A motorised wheel carrier rests on two rails along the top of a beam. Its motor and gearing hang out behind, so without a pipe on it the front would lift. This part hooks under the front rail to prevent that.

Positions are from the corner where the rail's underside meets the beam plate's outer face.

- The rail overhangs 10 mm; its outer lower edge has a 1.5 mm radius.
- A 4 mm weld fillet fills the corner along the whole rail.
- The carrier has a tab, 25 mm wide, whose inner face is 12 mm out. It reaches 26 mm down and has a 9 mm hole 10.5 mm down.
- Hold-down force: 0.4 kN.
- The carrier is lowered on from above, so this part goes on afterwards and must come off again.
- The carrier slides 188 mm along the beam, with 1 mm of play toward or away from it. Nothing may rub on the weld.
- Yearly need: 300.

The carrier has to drop in from above, so the hook is a separate block that is bolted to the tab afterwards. It is a 25 mm length sawn from 20 x 10 mm flat bar in S355, with one M8 thread through it.

Against the tab, the 10 mm thickness reaches from 12 mm out to 2 mm from the beam's plate. That puts 8 mm of it under the rail. Its top lies 0.5 mm below the rail, so the carrier slides freely but can hardly tip.

A 4 mm chamfer on the inner top edge clears the weld fillet by 1.8 mm; a square edge would run into it. Between the chamfer and the rail's rounded edge, at least 1.5 mm of flat still meets the rail. The pressure is 400 N / (1.5 x 25 mm) = 11 MPa.

One bolt is enough, because the block can turn only about 2° before its corner meets the rail.

The part in FreeCAD (millimetres):

```python
"""Keeper, from its middle, 7 mm out and 10.5 mm down from the corner of rail and plate. x runs along the beam, y up, z away from the beam."""

import FreeCAD as App
import Part
from FreeCAD import Vector

RAIL = 10
RAIL_WELD = 4
LIP_W = 25
KEEPER_H = 20
KEEPER_SCREW = 8

keeper = Part.makeBox(LIP_W, KEEPER_H, RAIL, Vector(-LIP_W / 2, -KEEPER_H / 2, -RAIL / 2))
hole = Part.makeCylinder(KEEPER_SCREW / 2, RAIL + 2, Vector(0, 0, -RAIL / 2 - 1))  # M8

edge_centre = Vector(0, KEEPER_H / 2, -RAIL / 2)
edges = [e for e in keeper.Edges if e.CenterOfMass.distanceToPoint(edge_centre) < 0.001]
keeper = keeper.makeChamfer(RAIL_WELD, edges)  # it clears the rail's fillet
keeper = keeper.cut(hole)

result = keeper
Part.show(result)
```
